- A free-running wheel for a light toy rover.
- Datum: the wheel's axis, with z = 0 at its inner face, outward positive.
- Axle: a slit plastic post, 5.1 mm across. Its two barbs catch at z = 4.35, reach 3.0 mm from the axis, and end at z = 6.1. The wheel clicks on by thumb.
- Leg: a cup rim of 8.1 mm radius lies at z = -0.2.
- Tread: five foam pads, 1.5 mm thick and 11 wide, each covering 66°. Laid on, they must make 26 mm over all. Each has a notch in its outer edge, 3 mm deep, 2.4 wide at the mouth and 1.6 at the tip. A child sticks them on and must get them straight.
- Width available: 14 mm.
- Load: 0.4 N at 57 rpm, on floors and dry ground.
- Yearly need: 200,000.

26 mm over pads of 1.5 mm calls for a drum of 23 mm. I mould it in ABS as a cup open to the outside, 12.8 mm wide, which keeps the walls thin and leaves room for the post's barbs.

The hub is 4.2 mm long with a 5.2 mm bore, so the wheel turns freely and floats 0.15 mm before it meets the barbs. A cone joins it to the drum, stiffened by ribs.

The drum also guides the child. A lip at the outer edge stops each pad sideways, five ribs fill the 6° gaps between pads, and a short rib fits each pad's notch. The lip is 12.9 mm from the axis and the ribs at most 12.8, against 13 for the foam. At 0.4 N the foam gives too little to let them touch a flat floor.

The model, in CadQuery:

```python
"""Front wheel."""

from math import radians, tan
import cadquery as cq

WALL = 1.2
LEAST_DRAFT = 0.6
CORNER = WALL / 2  # the radius of inside corners between walls
POST_D = 5.1
WHEEL_D, WHEEL_WIDTH, DRUM_R, HUB_LENGTH = 26, 12.8, 11.5, 4.2
PADS = 5
PAD_NOTCH = (3, 2.4, 1.6)


def turned(profile):
    """A profile of (radius, z) revolved about z."""
    return cq.Workplane("XZ").polyline(profile).close().revolve(360, (0, 0, 0), (0, 1, 0))


def seat(d, z0, z1, lead=0.3, draft=0):
    """A bore from its chamfered mouth at z0 up to z1, where it is d across."""
    mouth = d / 2 + (z1 - z0) * tan(radians(draft))
    return turned([(0, z0), (mouth + lead, z0), (mouth, z0 + lead), (d / 2, z1), (0, z1)])


def rib(points, thickness, root, y=0, angle=0):
    """A polygon in (x, z) about the plane at y, so thick at z = root and drafted from there, then turned about z."""
    low, high = min(z for _, z in points), max(z for _, z in points)
    a, b = (thickness / 2 - abs(z - root) * tan(radians(LEAST_DRAFT)) for z in (low, high))
    section = cq.Workplane("YZ").polyline([(y - a, low), (y + a, low), (y + b, high), (y - b, high)]).close().extrude(WHEEL_D)
    outline = cq.Workplane("XZ").polyline(points).close().extrude(5, both=True)
    return outline.intersect(section).rotate((0, 0, 0), (0, 0, 1), angle)


lip = WHEEL_WIDTH - 1.4
part = turned([
    (7, 0), (DRUM_R - 0.5, 0), (DRUM_R - 0.1, 0.4), (DRUM_R + 0.1, lip), (WHEEL_D / 2 - 0.1, lip),
    (WHEEL_D / 2 - 0.1, lip + 0.4), (11.9, WHEEL_WIDTH), (10.6, WHEEL_WIDTH),
    (10.2, WALL), (7.9, WALL), (5.2, HUB_LENGTH), (0, HUB_LENGTH), (0, 0), (3.8, 0),
    (3.9, HUB_LENGTH - WALL), (4.6, HUB_LENGTH - WALL), (7, 0.4),
])
part = (
    part.edges("%CIRCLE")
    .filter(lambda e: abs(e.radius() - 10.2) < 0.05 and abs(e.Center().z - WALL) < 0.01)
    .fillet(CORNER)
)

# a long rib between two pads, and a short one in each pad's notch
depth, mouth, tip = PAD_NOTCH
short_rib = (
    cq.Workplane("YZ", origin=(DRUM_R - 0.5, 0, 0))
    .polyline([
        (-mouth / 2 + 0.15, lip), (-tip / 2 + 0.15, lip - depth + 0.1),
        (tip / 2 - 0.15, lip - depth + 0.1), (mouth / 2 - 0.15, lip),
    ])
    .close()
    .extrude(12.6 - (DRUM_R - 0.5))
)
for k in range(PADS):
    part = part.union(rib(
        [(DRUM_R - 0.5, 0.6), (12.6, 0.6), (12.8, lip), (DRUM_R - 0.5, lip)],
        1.15, lip, angle=360 * (k + 0.5) / PADS,
    ))
    part = part.union(short_rib.rotate((0, 0, 0), (0, 0, 1), 360 * k / PADS))

for k in range(3):
    for y in (-1.35, 1.35):
        part = part.union(rib(
            [(7.2, 1), (10.5, 1), (10.8, WHEEL_WIDTH - 0.5), (9.4, WHEEL_WIDTH - 0.5)],
            1.2, 1, y, 120 * k,
        ))
    part = part.union(rib(
        [(3.5, 0.6), (7.3, 0.6), (7.3, 0.8), (4.8, HUB_LENGTH - 1), (3.5, HUB_LENGTH - 1)],
        1.1, HUB_LENGTH, angle=120 * k + 60,
    ))

result = part.cut(seat(POST_D + 0.1, 0, HUB_LENGTH, draft=LEAST_DRAFT))
```
